- A robot's hollow plastic arm hangs on a steel frame inside it. This part joins the shell to that frame at the shoulder.
- Datum: the axis of a horizontal steel tongue, 30 high and 12 thick, that runs out of the arm into the body. Inside the arm its height steps up to 36.
- The shell has a flat inner wall, square to the tongue. The part is bonded to it from inside the arm.
- The wall has a window, 20 wide and 60 high, for tongue and cable. It is centred on the tongue's width and reaches from 18 below the axis to 42 above it. The cable needs the top 20.
- Inside the arm, 16 mm are free between the wall and an upright tube.
- Load: the shell, under 1 kg, and a 100 N pull along the wall.
- Sizes in mm; 600 a year.

The bond needs area and the frame needs a weld, so a flat steel plate lies between them. It is S235, 3 mm thick and laser cut, and takes little of the 16 mm in front of the tube.

A slot of 12.4 × 30.4 mm lets it slide along the tongue until it meets the 36 mm step. That sets its distance and squares it up. It is welded on the step's side, which leaves the other face clean for the adhesive.

The plate is 54 × 72 mm with 6 mm corners. Most of its height lies below the tongue's axis: it reaches 51 mm down but only 21 mm up. The top 21 mm of the window stay open for the cable.

Less the window, about 3,000 mm² of bond remain. A pull of 100 N along the wall loads that with 0.03 MPa.

The part in CadQuery (millimetres):

```python
"""Arm plate. Its x points to the robot's back and its y upward; the tongue's axis is at x = 41, y = 0. It slides over the tongue as far as the step, and is welded on that side."""

import cadquery as cq

SEAM_Y = 20  # middle of the 30 mm bar in the body, along whose back the tongue lies
TONGUE_PLAY = 0.4
SPINE = 30
ARM_TONGUE_H = 30
ARM_TONGUE_T = 12
ARM_TONGUE_Y = SEAM_Y + SPINE / 2
ARM_PLATE = (54, 72, 3)
ARM_PLATE_AT = (38, -15)
STIFFENER_Y = ARM_TONGUE_Y + ARM_TONGUE_T / 2

plate = (
    cq.Workplane("XY")
    .box(*ARM_PLATE, centered=(True, True, False))
    .edges("|Z")
    .fillet(6)
    .translate((*ARM_PLATE_AT, 0))
)
slot = (
    cq.Workplane("XY")
    .center(STIFFENER_Y, 0)
    .rect(ARM_TONGUE_T + TONGUE_PLAY, ARM_TONGUE_H + TONGUE_PLAY)
    .extrude(ARM_PLATE[2])
)

result = plate.cut(slot)
```
